A servo motor hangs bare under the front of a robot's elbow, where parts and people's tools can knock it. Shield it from the front and from below at the front. Leave the left side open for its cables.

Origin is the elbow axis at the arm's middle; x forward, y left, z up, forearm level. The motor is 60 mm square, centred at x = 132, y = -3, and reaches from z = 105 down to -13. Its two cable sockets stand out in front and open to the left: one reaches x = 186 at z = 12 to 33, the other x = 174 at z = -9 to 6. The aluminium housing above it offers two milled faces that can be tapped: its front, x = 188, for y = -76 to 48 and z = 118 to 156, and its right side, y = -92, round x = 170, z = 100. A 21 mm cable harness crosses from right to left just before the front face and needs support. The forearm sweeps round ahead of x = 270. As the elbow folds, the upper arm comes alongside on the right, with its flank at y = -140. Expect overspray and 1,500 a year.

Sheet steel takes knocks better than a thin cover would, so the guard is 3 mm S355, laser-cut and bent. S355 needs a harder blow than mild sheet before it stays dented.

The front plate stands at x = 225, 63 mm ahead of the motor and well behind the forearm's sweep. From its lower edge, at z = 34, a 96 mm chin slopes back at 47° and ends below the motor's front edge. Both sockets lie behind the chin, not the plate, and it clears the lower one by only about 5 mm: a blow that bends it further reaches the socket. Setting the plate's lower edge, and the chin with it, 10 mm lower would add 7 mm.

At the top the sheet turns back to the housing as a ledge. The harness lies on it, tied through two 4 mm holes. A lip rises from the ledge against the front face and takes two M5 screws; an ear turns down along the right side and takes two more. Faces at right angles keep the guard from rocking when it is hit. Small reliefs beside the lip and the ear stop the sheet from tearing at their bends. It is tumbled, for the harness's sake, and powder-coated.

CAD program (CadQuery, mm):

```python
"""Motor guard, drawn with its front plate flat on XY: x, y and z here are the brief's y, z and x - 225."""

import math
import cadquery as cq

PLATE_T = 3
ARM_J3 = -128
J3_WIDTH = 34
ELBOW_SIDE = ARM_J3 + J3_WIDTH + 2
GUARD_SCREWS, GUARD_LIP_SCREWS = [(158, 102), (178, 102)], [(-36, 140), (30, 140)]
GUARD_X, GUARD_Z, GUARD_LEFT, GUARD_SLANT = 225, (34, 116), 62, (-102, -134)  # the slanted edge's y, below and above
GUARD_LEDGE, GUARD_WING, GUARD_LIP_Y, GUARD_TIE = 28, 74, (-50, 45), 35 - GUARD_SLANT[1]
GUARD_SIDE, GUARD_W = ELBOW_SIDE - 2 * PLATE_T - GUARD_SLANT[1], [GUARD_LEFT - y for y in GUARD_SLANT]
GUARD_LIP_W = GUARD_LIP_Y[1] - GUARD_LIP_Y[0]
GUARD_CHIN_ANGLE = 47
GUARD_CORNERS = [(GUARD_SLANT[0], GUARD_Z[0]), (GUARD_LEFT, GUARD_Z[0]), (GUARD_LEFT, GUARD_Z[1]), (GUARD_SLANT[1], GUARD_Z[1])]

# All bends have an inside radius of one thickness.
TOP_Y = GUARD_Z[1] + PLATE_T  # inner face of the top
LEDGE_Z = -PLATE_T - GUARD_LEDGE
WING_Z = -PLATE_T - GUARD_WING

front = cq.Workplane("XY").polyline(GUARD_CORNERS).close().extrude(PLATE_T)

# Top, with its bend and the reliefs beside the bends of the lip and the ear
top_bend = (
    cq.Workplane("XZ", origin=(GUARD_SLANT[1], GUARD_Z[1], 0))
    .rect(GUARD_W[1], PLATE_T, centered=False)
    .revolve(90, (1, -PLATE_T), (0, -PLATE_T))
)
lip_from = GUARD_LIP_Y[0] - GUARD_SLANT[1]
lip_to = GUARD_LIP_Y[1] - GUARD_SLANT[1]
half = PLATE_T / 2
reliefs = [
    (lip_from - half, GUARD_LEDGE - half),
    (lip_to + half, GUARD_LEDGE - half),
    (GUARD_SIDE - half, GUARD_WING - 40 - half),
]
top = (
    cq.Workplane(cq.Plane(origin=(GUARD_SLANT[1], TOP_Y, -PLATE_T), xDir=(1, 0, 0), normal=(0, 1, 0)))
    .polyline([(0, 0), (GUARD_W[1], 0), (GUARD_W[1], GUARD_LEDGE), (GUARD_SIDE, GUARD_LEDGE),
               (GUARD_SIDE, GUARD_WING), (10, GUARD_WING), (0, GUARD_LEDGE)])
    .close()
    .extrude(PLATE_T)
    .edges(
        cq.selectors.NearestToPointSelector((GUARD_LEFT, TOP_Y + half, LEDGE_Z))
        + cq.selectors.NearestToPointSelector((GUARD_SLANT[1] + 10, TOP_Y + half, WING_Z))
    )
    .fillet(4)
    .edges(cq.selectors.NearestToPointSelector((GUARD_SLANT[1], TOP_Y + half, LEDGE_Z)))
    .fillet(20)
    .pushPoints(reliefs)
    .rect(PLATE_T, PLATE_T)
    .cutBlind(PLATE_T)
    .pushPoints([(GUARD_TIE, 9), (GUARD_TIE, 19)])
    .circle(4 / 2)
    .cutThruAll()
)

# Lip, bent up from the ledge
lip_bend = (
    cq.Workplane("XY", origin=(GUARD_LIP_Y[0], TOP_Y, LEDGE_Z))
    .rect(GUARD_LIP_W, PLATE_T, centered=False)
    .revolve(90, (0, 2 * PLATE_T), (1, 2 * PLATE_T))
)
lip = (
    cq.Workplane("XY", origin=(GUARD_LIP_Y[0], TOP_Y + 2 * PLATE_T, LEDGE_Z - 2 * PLATE_T))
    .box(GUARD_LIP_W, 26, PLATE_T, centered=False)
    .edges("|Z and >Y")
    .fillet(4)
    .pushPoints([(y - GUARD_LIP_Y[0], z - GUARD_Z[1] - 3 * PLATE_T) for y, z in GUARD_LIP_SCREWS])
    .circle(6 / 2)
    .cutThruAll()
)

# Ear, on the elbow's side
ear_bend = (
    cq.Workplane("YZ", origin=(GUARD_SLANT[1] + GUARD_SIDE, TOP_Y, WING_Z))
    .rect(PLATE_T, 40, centered=False)
    .revolve(90, (-PLATE_T, 1), (-PLATE_T, 0))
)
ear = (
    cq.Workplane("YZ", origin=(ELBOW_SIDE - PLATE_T, GUARD_Z[1] - 24, WING_Z))
    .box(24, 40, PLATE_T, centered=False)
    .edges("|X and <Y")
    .fillet(4)
    .pushPoints([(z - GUARD_Z[1] + 24, x - GUARD_X - WING_Z) for x, z in GUARD_SCREWS])
    .circle(6.5 / 2)
    .cutThruAll()
)

# Chin, under the motor
chin_bend = (
    cq.Workplane("XZ", origin=(GUARD_SLANT[0], GUARD_Z[0], 0))
    .rect(GUARD_W[0], PLATE_T, centered=False)
    .revolve(GUARD_CHIN_ANGLE, (0, -PLATE_T), (1, -PLATE_T))
)
chin_outline = (
    cq.Sketch()
    .polygon([(0, 0), (GUARD_W[0], 0), (GUARD_W[0] - 52, 96), (0, 96), (0, 0)])
    .vertices(">Y")
    .fillet(8)
)
slope = math.radians(GUARD_CHIN_ANGLE)
chin = (
    cq.Workplane(cq.Plane(origin=(GUARD_LEFT, GUARD_Z[0], -PLATE_T), xDir=(-1, 0, 0),
                          normal=(0, -math.sin(slope), math.cos(slope))))
    .workplane(offset=PLATE_T)
    .placeSketch(chin_outline)
    .extrude(PLATE_T)
)

result = (
    front.union(top_bend)
    .union(top)
    .union(lip_bend)
    .union(lip)
    .union(ear_bend)
    .union(ear)
    .union(chin_bend)
    .union(chin)
)
```
